Carries the controls in front of a machine operator's seat.

- Stands on one 76 mm square tube post with 8 mm walls; leads come up inside it. Datum is the post's centre, x to the operator's left, y towards the operator.
- Two joysticks with 90 mm round feet at x ±260, y 30, each with one M8 thread underneath.
- A stop button in a 68 mm square box at x 390, y 30, also with one M8.
- A screen foot, 190 x 50 mm, at y −80, with M8 threads at x ±70.
- Somebody leans on the very end with 300 N.
- Cab air, muddy gloves. 40 a year.

A flat plate does this job: laser-cut S355, 6.35 mm thick, welded on top of the post.

It is 900 x 260 mm. The length puts 26 mm of plate beyond the stop button, and the depth takes the joysticks and the screen's foot in two rows. Corners have a 30 mm radius, as knees and sleeves pass them.

Leaning on the end bends the plate over 412 mm from the post. 300 N makes 124 Nm there. The post holds only 76 mm of the plate's 260 mm depth, so count 512 mm³: that is about 240 MPa, against a yield of 355 MPa. With the bending spreading from the post at 45 degrees, the end gives about 9 mm. That is noticeable but harmless, and saves ribs underneath.

All controls are held by M8 screws from below through 9 mm holes, so the top stays free of screw heads. A 40 mm hole in the middle, inside the post's 60 mm bore, lets the leads through.

The model, in CadQuery:

```python
"""Desk."""

import cadquery as cq

T6 = 6.35
CLEAR = {3: 3.4, 4: 4.5, 5: 5.5, 6: 6.6, 8: 9, 10: 11, 12: 13.5, 16: 17.5, 20: 22, 24: 25}

STICK_X = 260
STOP_X = 390
STICK_Y, SCREEN_Y, SCREEN_SCREWS = 30, -80, [(-70, 0), (70, 0)]
DESK_SCREWS = [
    *[(x, STICK_Y) for x in (-STICK_X, STICK_X, STOP_X)],
    *[(x, SCREEN_Y + y) for x, y in SCREEN_SCREWS],
]

# A flat piece with patterns of holes (diameter, places).
plate = cq.Workplane("XY").rect(900, 260).extrude(T6).edges("|Z").fillet(30)
screws = cq.Workplane("XY").pushPoints(DESK_SCREWS).circle(CLEAR[8] / 2).extrude(T6)
opening = cq.Workplane("XY").circle(40 / 2).extrude(T6)

result = plate.cut(screws).cut(opening)
```
